Design the beam that shares load between a drive wheel and a rear caster on a carrier robot; 600 a year, the same piece on both sides if possible. The pivot's axis is the datum.

A 20 mm ground pin is pressed in there and turns in bushes whose flanges stand 30.4 apart. The wheel hub's axis is 150 ahead and 29 below. Its body is 68 across, and its 98 mm flange has six M6 threads on an 82 circle. Behind, a 10 mm caster plate, 92 long and centred 170 back, needs a seat 33 above the pivot; it has three M8 threads 32 apart, in line. Rubber bumpers, 30 across, hang 56 ahead and behind, undersides 38 up. They must meet flat faces at 5 degrees wheel-up and 3 degrees wheel-down. A cross plate 71 to 76 behind comes down to 43 above the pivot.

The hub pushes up 2.0 kN, 51 outboard of the beam's middle plane, the caster 1.4 kN at 205 back and 25 inboard. When the caster has swivelled inward, it pushes up 1.6 kN at 170 back and 60 inboard.

Both axes must be parallel or the wheel runs crooked, so hub bore and pin bore are milled in one set-up. The hub's flange seats on the plate's face, so both faces are milled too, square to the bores, from 35 mm 6061-T6 plate down to 30 ±0.1; rolled 30 mm plate can be too thick to go in. That thickness leaves 0.4 mm in all between the bush flanges.

The front end is a boss of 50 mm radius round the 68 mm bore, with six clearance holes for screws from behind. The bore goes straight through and both faces are alike, so one piece serves left and right.

The roof is two flats. Each is sloped to lie flush on its bumper at the end of the swing, so the rubber is pressed evenly. The roof stays low until 82 behind the pivot, to pass under the cross plate, and then steps up to a tail 26 high above the caster's seat. Three 9 mm holes take its screws from above.

The first of these is the weakest place: 1400 × 67 / (21 × 26² / 6) = 40 MPa in bending. The caster stands inboard and twists the tail as well: 1400 × 25 / (0.22 × 26 × 21²) = 14 MPa of shear. Together that is √(40² + 3 × 14²) = 47 MPa. With the caster swivelled inward the bending falls to 1600 × 32 / (21 × 26² / 6) = 22 MPa, but the shear rises to 1600 × 60 / (0.22 × 26 × 21²) = 38 MPa. That is the worst case: √(22² + 3 × 38²) = 69 MPa, still far below yield. The wheel twists the front arm, which is at least 70 deep, by only 2000 × 51 / (0.25 × 70 × 30²) = 6 MPa. The step's corners have 10 mm fillets.

The part in CadQuery (millimetres):

```python
"""Rocker. The origin lies on the pivot, in the middle of the plate; x points rearward and y up. Either face seats a hub."""

import math
import cadquery as cq

WHEEL_D = 152
CASTER_Y = (-350, 320)
CASTER_H = 128
HUB_D = 68
HUB_PCD = 82
ROCKER_T, ROCKER_BOSS_R, ROCKER_ROOF_R, ROCKER_TAIL_H, ROCKER_FILLET = 30, 50, 38, 26, 10
PIVOT_Y = 150
PIVOT_Z = 105
ROCKER_UP, ROCKER_DOWN = 5, 3  # degrees: the wheel follows a sill of 20 and a dip of 12
ROCKER_BELLY, ROCKER_NECK = [(10, -32), (95, -8)], (82, 100, 116)  # from the pivot: the underside; the roof's end, the tail's top and its seat
ROCKER_PAD_T, ROCKER_PAD_L, ROCKER_PAD_SCREWS = 10, 92, (-32, 0, 32)
PIN_D = 20
PIN_PRESS = 0.04
CLEAR = {3: 3.4, 4: 4.5, 5: 5.5, 6: 6.6, 8: 9, 10: 11}


def polar(radius, angle):
    return cq.Vector(radius * math.cos(math.radians(angle)), radius * math.sin(math.radians(angle)))


ROCKER_HUB = cq.Vector(-PIVOT_Y, WHEEL_D / 2 - PIVOT_Z)  # rearward and up, from the pivot
ROCKER_SEAT, ROCKER_CASTER = CASTER_H + ROCKER_PAD_T - PIVOT_Z, CASTER_Y[1] - PIVOT_Y


def rocker_roof(x, tilt):
    """A point of the face that lies flat on a bumper when the rocker has turned by tilt."""
    return x, (ROCKER_ROOF_R - abs(x) * math.sin(math.radians(tilt))) / math.cos(math.radians(tilt))


(roof, back, seat), end, top = ROCKER_NECK, ROCKER_CASTER + ROCKER_PAD_L / 2, ROCKER_SEAT + ROCKER_TAIL_H
ridge = polar(ROCKER_ROOF_R / math.cos(math.radians(ROCKER_UP + ROCKER_DOWN) / 2), 90 + (ROCKER_UP - ROCKER_DOWN) / 2)
corners = [*ROCKER_BELLY, (seat, ROCKER_SEAT), (end, ROCKER_SEAT), (end, top), (back, top), rocker_roof(roof, ROCKER_DOWN)]
side = [
    ROCKER_HUB + polar(ROCKER_BOSS_R, -70),
    *corners,
    ridge,
    rocker_roof(-roof, ROCKER_UP),
    ROCKER_HUB + polar(ROCKER_BOSS_R, 100),
]

boss = cq.Workplane("XY", origin=ROCKER_HUB.toTuple()).circle(ROCKER_BOSS_R).extrude(ROCKER_T / 2, both=True)
hub_holes = (
    cq.Workplane("XY", origin=ROCKER_HUB.toTuple())
    .circle(HUB_D / 2)
    .polarArray(HUB_PCD / 2, 0, 360, 6)
    .circle(CLEAR[6] / 2)
    .extrude(ROCKER_T / 2, both=True)
)
pin_hole = cq.Workplane("XY").circle((PIN_D - PIN_PRESS) / 2).extrude(ROCKER_T / 2, both=True)
pad_holes = (
    cq.Workplane("XZ", origin=(ROCKER_CASTER, top, 0))
    .pushPoints([(y, 0) for y in ROCKER_PAD_SCREWS])
    .circle(CLEAR[8] / 2)
    .extrude(ROCKER_TAIL_H)
)

rocker = (
    cq.Workplane("XY")
    .polyline(side)
    .close()
    .extrude(ROCKER_T / 2, both=True)
    .edges("|Z")
    .filter(lambda edge: 0 < edge.Center().x < ROCKER_CASTER)  # the belly, the neck and the roof's end
    .fillet(ROCKER_FILLET)
    .union(boss)
    .cut(hub_holes)
    .cut(pin_hole)
    .edges("%CIRCLE")
    .filter(lambda edge: edge.IsClosed() and edge.radius() > CLEAR[6])
    .chamfer(0.3)
    .cut(pad_holes)
)

result = rocker
```
